We need the body of a panel toggle switch, 200,000 a year. Heights count from its open rim.

- Panel: rests at 20.4; 15/32-32 UNS thread above, up to 27.8, with a keyway 1.8 wide and 1.0 deep.
- Bracket: two M4 screws, 43.5 mm apart.
- Lever: 4.5 x 2 mm blade on a 2.5 x 6 mm pin at 24.5, inserted from inside, swinging 19 degrees each way. Its 4 mm round tail is centred 14 mm below the pin.
- Slider: 21.9 x 17.2 mm, from 2.25 to 10.15, moving 4.56 mm each way and stopped by the body. Its central boss, 7.4 x 5.4 mm, reaches 12.4.
- Detent: two sprung noses, radius 0.5, 6.15 mm either side of centre, need three rests with their centres at 11.39. They can drop 1.7 mm.
- Insulating board: 32 x 18.6 x 3 mm, top face at 2.2, held permanently.

The handle takes 100 N, 27 mm above the pin. Service is -30 to 65 °C, with vibration.

Thread, ears, detent track and pin sockets in one body point to hot-chamber zinc die casting. The parting line is at the ears' underside, 11.2 mm up, and everything inside opens toward the rim so that one core forms it.

The room is 31 mm long: the slider's 21.9 mm plus twice 4.56 mm, so its end walls are the stops. Three notches with 35 degree flanks run across the roof. Their 0.3 mm root radius is smaller than the nose's 0.5 mm, so the nose seats on both flanks without rocking.

The tower widens downward around the swinging tail. The slot is 7.4 mm long at the top, enough for the blade at 19 degrees. Zinc lips staked under the pin close its open sockets, and four rim tabs are staked 0.8 mm over the board.

The bushing is turned and threaded after casting. A 10.8 mm relief groove at its foot lets the nut run down to thin panels.

The part in CadQuery (millimetres):

```python
"""Case. Zinc die casting. Unstaked, it is as it comes to assembly; stock lies on the bushing for turning."""

import cadquery as cq
from math import cos, radians, sin, tan

DRAFT, CORE_DRAFT = 1, 1.5
BOX_L, BOX_W, BOX_H, BOX_R, ROOF_R = 34.6, 21.2, 13, 1.3, 0.8
PARTING = 11.2                                    # underside of the ears
LAND_L, LAND_H, LAND_T = 32, 1.1, 0.15            # trimmed gate land along the front
EAR_PITCH, EAR_HOLE, EAR_R, EAR_T, EAR_EDGE = 43.5, 4.3, 4.6, 2.1, 0.8
EAR_FLARE, EAR_ROOT, EAR_DRAFT = 12, 16.4, 3
PAD_L, PAD_W, PAD_Y, PAD_H, PAD_R, PAD_DRAFT = 24.6, 3.6, 7.9, 0.8, 0.4, 10
TOWER_D, TOWER_W, TOWER_TOP, TOWER_R = (22.6, 17.6), 13.2, 20.4, 0.4
CAP_D, CAP_W, CAP_H = (17.4, 16.8), 12.8, 1       # the tower's top, inside a fine seam
BUSH_D, BUSH_TOP, BUSH_R = 11.9, 27.8, 1.4        # 15/32-32 UNS-2A, for a 1/2 in panel hole
RELIEF_D, RELIEF_W = 10.8, 1.3                    # the thread ends in a groove, so that the nut reaches the shoulder
KEY_W, KEY_DEPTH = 1.8, 1                         # keyway for a 15/32 in locking ring, or a keyed hole of 11.0 from key to far edge
TAB_W, TAB_H, TAB_R = (6, 2.2), 1.9, 0.8          # four rim tabs
TAB_LIP = 0.8                                     # staked over the board
ROOM_L, ROOM_W, ROOM_R, INSIDE_R = 31, 17.6, 0.8, 0.4
LEDGE, CEILING = 2.2, 10.4                        # the room's floor and roof
HOLLOW_D, HOLLOW_W, HOLLOW_TOP = (20, 14.4), 8.4, 18.8      # room for the lever's tail
BORE_D, BORE_W, BORE_TOP = 8.4, 6.7, 23           # takes the staking punch; its flats lead the pin into its sockets
SLOT_L, SLOT_W, SLOT_LEAD = 7.6, 2.3, 0.2         # the lever's slot
SEAT_L, SEAT_MOUTH = 6.4, 2.7                     # sockets of the pivot pin
STAKE_GAP, DENT = 1.3, (0.8, 1.6, 0.7)            # lips staked under the pin, and their dents
NOTCH_ANGLE, NOTCH_SPAN, NOTCH_R, CREST_R = 35, 15.6, 0.3, 0.2      # detent notches across the roof
THROW = 19                                        # each way from OFF
PIVOT_Z = 24.5                                    # inside the bushing
PIN_D = 2.5
PIN_L = 6
TAIL_L = 14
TRAVEL = TAIL_L * sin(radians(THROW))             # each way from OFF
BOARD_L = 32
BOARD_W = 18.6
BOARD_T = 3
BOARD_PLAY = 0.15
FLOOR = 0.8
BOARD_Z = LEDGE - BOARD_T
NOTCH_TOP = CEILING + TRAVEL / 2 * tan(radians(NOTCH_ANGLE))


def above(z):
    return cq.Workplane("XY", origin=(0, 0, z))


def below(z):
    return cq.Workplane(cq.Plane((0, 0, z), (1, 0, 0), (0, 0, -1)))


def rounded(length, width, radius):
    return cq.Sketch().rect(length, width).vertices().fillet(radius)


def polygon(*points):
    return cq.Sketch().face(cq.Wire.makePolygon(points, close=True))


def edges_within(length, width, z):
    """Selects the edges that lie at height z, inside a centred rectangle."""
    return cq.selectors.BoxSelector(
        (-length / 2, -width / 2, z - 0.1), (length / 2, width / 2, z + 0.1), boundingbox=True)


def flatted_cone(diameters, width, z0, z1, slope):
    """A cone with two drafted flats: the tower, and the hollow in it."""
    cone = cq.Solid.makeCone(diameters[0] / 2, diameters[1] / 2, z1 - z0, cq.Vector(0, 0, z0))
    flats = above(z0).rect(2 * diameters[0], width).extrude(z1 - z0, taper=slope)
    return cq.Workplane(obj=cone).intersect(flats)


def case_room():
    """All that the die's core forms inside the case."""
    # Rebate for the board, and the carrier's room above its ledge
    rebate = (
        above(0)
        .placeSketch(rounded(BOARD_L + 2 * BOARD_PLAY, BOARD_W + 2 * BOARD_PLAY, ROOM_R))
        .extrude(LEDGE, taper=CORE_DRAFT)
    )
    room = (
        above(LEDGE)
        .placeSketch(rounded(ROOM_L, ROOM_W, ROOM_R))
        .extrude(CEILING - LEDGE, taper=CORE_DRAFT)
        .union(rebate)
        .faces(">Z").edges().fillet(INSIDE_R)
    )
    # Three detent notches
    track = (
        polygon((-1.5 * TRAVEL, CEILING - FLOOR), (1.5 * TRAVEL, CEILING - FLOOR),
                *[(k * TRAVEL / 2, CEILING if k % 2 else NOTCH_TOP) for k in range(3, -4, -1)])
        .vertices(">Y").fillet(NOTCH_R)
        .reset()
        .vertices(cq.selectors.BoxSelector((-TRAVEL, CEILING - 0.01, -1), (TRAVEL, CEILING + 0.01, 1)))
        .fillet(CREST_R)
    )
    room = room.union(cq.Workplane("XZ").placeSketch(track).extrude(NOTCH_SPAN / 2, both=True))
    # Hollow of the tower, bore of the bushing and the lever's slot
    room = (
        room.union(flatted_cone(HOLLOW_D, HOLLOW_W, CEILING, HOLLOW_TOP, CORE_DRAFT))
        .faces(">Z").edges().fillet(INSIDE_R)
    )
    bore_end = BORE_D - 2 * (BORE_TOP - HOLLOW_TOP) * tan(radians(CORE_DRAFT))
    slot = (
        above(BORE_TOP)
        .placeSketch(rounded(SLOT_L, SLOT_W, INSIDE_R))
        .extrude(BUSH_TOP - BORE_TOP, taper=DRAFT)
    )
    room = (
        room.union(flatted_cone((BORE_D, bore_end), BORE_W, HOLLOW_TOP, BORE_TOP, CORE_DRAFT))
        .union(slot)
        .edges(edges_within(SLOT_L + 1, SLOT_W + 1, BORE_TOP)).chamfer(SLOT_LEAD)
    )
    # U-shaped sockets for the pivot pin
    sockets = (
        cq.Workplane("XZ")
        .moveTo(-SEAT_MOUTH / 2, BORE_TOP)
        .lineTo(SEAT_MOUTH / 2, BORE_TOP)
        .lineTo(PIN_D / 2, PIVOT_Z)
        .threePointArc((0, PIVOT_Z + PIN_D / 2), (-PIN_D / 2, PIVOT_Z))
        .close()
        .extrude(SEAT_L / 2, both=True)
    )
    return room.union(sockets)


def rim_tab(staked):
    """A tab on the rim, which runs along x. The board lies toward +y; cast straight, staked over it."""
    thick = (BOX_W - BOARD_W) / 2 - BOARD_PLAY - PARTING * tan(radians(DRAFT))
    height = TAB_H if staked else TAB_H + TAB_LIP
    if staked:
        lip = thick + BOARD_PLAY + TAB_LIP
        side = polygon((0, 0), (0, -height), (lip, -height), (lip, BOARD_Z), (thick, BOARD_Z), (thick, 0))
    else:
        lean = height * tan(radians(CORE_DRAFT))
        side = polygon((0, 0), (lean, -height), (thick - lean, -height), (thick, 0))
    front = (
        polygon((-TAB_W[0] / 2, 0), (-TAB_W[1] / 2, -height), (TAB_W[1] / 2, -height), (TAB_W[0] / 2, 0))
        .vertices("<Y").fillet(TAB_R)
    )
    return (
        cq.Workplane("YZ").placeSketch(side).extrude(TAB_W[0] / 2, both=True)
        .intersect(cq.Workplane("XZ").placeSketch(front).extrude(-TAB_W[0]))
    )


staked = True
stock = 0

tip_x = EAR_PITCH / 2 + EAR_R * sin(radians(EAR_FLARE))
tip_y = EAR_R * cos(radians(EAR_FLARE))
wide = tip_y + (tip_x - EAR_ROOT) * tan(radians(EAR_FLARE))
ear = (
    above(PARTING)
    .moveTo(EAR_ROOT, -wide)
    .lineTo(tip_x, -tip_y)
    .threePointArc((EAR_PITCH / 2 + EAR_R, 0), (tip_x, tip_y))
    .lineTo(EAR_ROOT, wide)
    .close()
    .extrude(EAR_T, taper=EAR_DRAFT)
    .faces(">Z").edges("not <X").fillet(EAR_EDGE)
)
ear_hole = cq.Solid.makeCone(
    EAR_HOLE / 2, EAR_HOLE / 2 + EAR_T * tan(radians(EAR_DRAFT)), EAR_T, cq.Vector(EAR_PITCH / 2, 0, PARTING))
ear = ear.cut(cq.Workplane(obj=ear_hole))

foot = BUSH_D / 2 + 1.5 * stock
side = (
    polygon((0, TOWER_TOP - CAP_H), (foot, TOWER_TOP - CAP_H), (BUSH_D / 2 + stock, BUSH_TOP), (0, BUSH_TOP))
    .vertices(cq.selectors.NearestToPointSelector((BUSH_D / 2 + stock, BUSH_TOP, 0)))
    .fillet(BUSH_R)
)
bushing = cq.Workplane("XZ").placeSketch(side).revolve(360, (0, 0, 0), (0, 1, 0))
key_flare = 2 * (BUSH_TOP - TOWER_TOP) * tan(radians(DRAFT))
keyway = (
    cq.Workplane("XY", origin=(-BUSH_D / 2, 0, TOWER_TOP))
    .rect(2 * KEY_DEPTH, KEY_W)
    .workplane(offset=BUSH_TOP - TOWER_TOP)
    .rect(2 * KEY_DEPTH + key_flare, KEY_W + key_flare)
    .loft(ruled=True)
)
bushing = bushing.cut(keyway)
if not stock:
    bushing = bushing.cut(above(TOWER_TOP).circle(BUSH_D).circle(RELIEF_D / 2).extrude(RELIEF_W))

pad = (
    cq.Workplane("XY", origin=(0, PAD_Y, BOX_H))
    .placeSketch(rounded(PAD_L, PAD_W, ROOF_R))
    .extrude(PAD_H, taper=PAD_DRAFT)
    .faces(">Z").edges().fillet(PAD_R)
)

# Box, drafted both ways from the parting
case = (
    above(PARTING)
    .placeSketch(rounded(BOX_L, BOX_W, BOX_R))
    .extrude(BOX_H - PARTING, taper=2 * DRAFT)
    .faces(">Z").edges().fillet(ROOF_R)
)
case = case.union(below(PARTING).placeSketch(rounded(BOX_L, BOX_W, BOX_R)).extrude(PARTING, taper=DRAFT))
case = case.union(
    below(PARTING).center(0, BOX_W / 2).rect(LAND_L, 2 * LAND_T).extrude(LAND_H, taper=DRAFT))
# Tower, bushing, pad and ears
case = (
    case.union(flatted_cone(TOWER_D, TOWER_W, BOX_H, TOWER_TOP - CAP_H, DRAFT))
    .edges(edges_within(TOWER_D[0] + 1, TOWER_W + 1, BOX_H)).fillet(INSIDE_R)
)
case = (
    case.union(flatted_cone(CAP_D, CAP_W, TOWER_TOP - CAP_H, TOWER_TOP, DRAFT))
    .faces(">Z").edges().fillet(TOWER_R)
)
case = case.union(bushing).union(pad)
case = case.union(ear).union(ear.rotate((0, 0, 0), (0, 0, 1), 180))
case = case.cut(case_room())
# A tab in the middle of each wall
rim_x, rim_y = (size / 2 - PARTING * tan(radians(DRAFT)) for size in (BOX_L, BOX_W))
tab = rim_tab(staked)
for k, rim in enumerate((rim_y, rim_x) * 2):
    case = case.union(tab.translate((0, -rim, 0)).rotate((0, 0, 0), (0, 0, 1), 90 * k))
if staked:
    # Lips staked under both ends of the pin
    lips = (
        cq.Sketch()
        .push([(0, (BORE_TOP + PIVOT_Z) / 2)])
        .rect(SEAT_MOUTH, PIVOT_Z - BORE_TOP)
        .rect(STAKE_GAP, PIVOT_Z - BORE_TOP, mode="s")
        .reset()
        .push([(0, PIVOT_Z)])
        .circle(PIN_D / 2, mode="s")
        .reset()
    )
    for end in (-1, 1):
        case = case.union(
            cq.Workplane("XZ", origin=(0, end * SEAT_L / 2, 0))
            .placeSketch(lips)
            .extrude(end * (PIN_L - SLOT_W) / 2)
        )
    case = case.cut(
        above(BORE_TOP)
        .rarray(SEAT_MOUTH + 2 * DENT[0], (SEAT_L + SLOT_W) / 2, 2, 2)
        .rect(DENT[0], DENT[1])
        .extrude(DENT[2])
    )

result = case
```
